To settle a compass dial without liquid, a vessel round its magnet must brake it by eddy currents and also carry its pivot. With the dial's axis as centre and the vessel's underside at z = 0, the magnet's ends sweep a radius of 19 mm between z = 4.2 and 6; the pivot has a 1.2 mm neck, 0.4 mm long, between a 2.9 mm collar that rests on the floor and a 1.6 mm foot, a rubber thimble 4 mm wide at its root rocks through the floor at x = 4.5, and two 1.5 mm rivets hold a leaf at x = 16, y = ±3.4. A clear cover of 41 mm diameter rests on the rim at z = 8.6 and is placed by a tab 3 mm wide and 1 mm deep at y = 0 on the +x side, while a rubber boot of 40.1 mm bore is stretched over the outside; 120,000 a year.

Braking grows with conductivity and with a small gap, so the cup is copper, 0.8 mm thick, with an inside radius of 19.7 mm. That leaves 0.7 mm beside the magnet's ends.

It is drawn from sheet in one stroke. The inside corner has a radius of 1.6 mm, two thicknesses, so the metal does not tear. The outside diameter of 41 mm matches the cover and stretches the boot by about 2%.

The pivot's hole is punched right through to pass the 1.6 mm foot, which enters from above until the collar rests on the floor. It is drawn as staked: stepped, 1.2 mm above and 1.6 mm below. The floor is staked into the neck and grips it without solder, which would soften the copper and leave flux in the capsule.

A 5.2 mm hole gives the thimble 0.6 mm all round for its rocking. The rivet holes are 1.6 mm. A notch 3.2 mm wide and 1.1 mm deep takes the cover's tab.

CAD program (CadQuery, mm):

```python
"""Damping cup, drawn with its floor already staked into the pivot's neck."""

import cadquery as cq

PLAY = 0.2
CUP_R = 20.5
CUP_H = 8.6
CUP_T = 0.8
CUP_CORNER = 1.6
TAB_W = 3
TAB_H = 1
PIVOT_D = 1.2
SPIGOT_D = 1.6
GROOVE_W = 0.4
POST_X = 4.5
POST_HOLE = 5.2
TUBE_X = 16
TUBE_Y = 3.4
TUBE_HOLE = 1.6
LEAF_RIVETS = [(TUBE_X, side * TUBE_Y) for side in (-1, 1)]

cup = (
    cq.Workplane("XY")
    .circle(CUP_R)
    .extrude(CUP_H)
    .faces("<Z")
    .edges()
    .fillet(CUP_CORNER + CUP_T)
    .faces(">Z")
    .shell(-CUP_T)
)

cup = (
    cup.faces("<Z")
    .workplane(origin=(0, 0, 0))
    .cboreHole(PIVOT_D, SPIGOT_D, CUP_T - GROOVE_W)
    .pushPoints([(POST_X, 0)])
    .hole(POST_HOLE)
    .pushPoints(LEAF_RIVETS)
    .hole(TUBE_HOLE)
)

# notch for the cover's tab
notch = (
    cq.Workplane("XY")
    .box(TAB_W, TAB_W + PLAY, 2 * TAB_H + PLAY)
    .translate((CUP_R, 0, CUP_H))
)

result = cup.cut(notch)
```
